Close the outer end of a wheel hub, so that bearing grease stays in and grinding dust stays out. It carries no load and turns with the wheel at 20 rpm.

The hub's end face is the datum. Its bore is 109.95 mm and its outside 129.95 mm; four M4 threads, 10 mm deep, lie on a 120 mm circle. Inside the bore, a bearing starts 14 mm below the face. A locknut of 85 mm diameter ends 2 mm below it, and the axle, 65 mm across, stands 2 mm above it. Neither may touch.

The wheel is bored to 130.12 mm, which closes to a sliding fit on the hub when the tyre is pressed on. It should come off over the hub without opening the bearings. We build 80 a year.

The wheel has to pass over the closed hub, so the cap's flange is 129 mm across, just under the hub's own diameter.

A skirt of 109.85 mm enters the bore with 0.1 mm of play. It centres the cap and, at 12 mm long, gives grease a narrow way to the joint while ending 2 mm short of the bearing. Inside, a 100 mm pocket leaves room round the 85 mm nut. The flange is 9 mm thick at the screws, and the pocket goes 5 mm into it, so the axle's end, which stands still, lies 3 mm below a 4 mm wall.

With no load to carry, aluminium 6061-T6 is strong enough, cuts quickly and needs no paint against rust. The cap is turned from both sides, and four 4.5 mm holes are drilled for the screws.

CAD program (build123d, mm):

```python
"""Hub cap."""

from build123d import *

BEARING_D = 110
HUB_CAP_D = 129
HUB_CAP_T = 9
HUB_CAP_SKIRT = 12
HUB_CAP_BORE = 100
HUB_CAP_WALL = 4
HUB_CAP_PCD = 120
CLEARANCE = {4: 4.5, 5: 5.5, 6: 6.6, 8: 9, 10: 11, 12: 13.5, 16: 17.5}


def bolt_circle(diameter, count, start=0):
    return [polar(diameter / 2, start + 360 * k / count) for k in range(count)]


HUB_CAP_HOLES = bolt_circle(HUB_CAP_PCD, 4)


def stepped(start, *steps):
    """Half the section of a stepped round about Z: from start, each (diameter, up to)."""
    points, z = [(0, start)], start
    for diameter, to in steps:
        points += [(diameter / 2, z), (diameter / 2, to)]
        z = to
    return half_section(*points, (0, z))


def half_section(*points):
    with BuildSketch(Plane.XZ) as sketch:
        Polygon(*points, align=None)
    return sketch.sketch


def rims(part, *circles):
    """The round edges about Z at each (diameter, z)."""
    rounds = part.edges().filter_by(GeomType.CIRCLE)
    return [e for e in rounds for d, z in circles if abs(2 * e.radius - d) < 0.001 and (e.arc_center - Vector(0, 0, z)).length < 0.001]


CUP_SEAT = BEARING_D - 0.05
HUB_CAP_FIT = CUP_SEAT - 0.1

with BuildPart() as cap:
    revolve(stepped(-HUB_CAP_SKIRT, (HUB_CAP_FIT, 0), (HUB_CAP_D, HUB_CAP_T)), Axis.Z)
    revolve(stepped(-HUB_CAP_SKIRT, (HUB_CAP_BORE, HUB_CAP_T - HUB_CAP_WALL)), Axis.Z, mode=Mode.SUBTRACT)
    chamfer(rims(cap, (HUB_CAP_FIT, -HUB_CAP_SKIRT), (HUB_CAP_D, HUB_CAP_T)), 0.5)
    with Locations(*HUB_CAP_HOLES):
        Hole(CLEARANCE[4] / 2)

result = cap.part
```
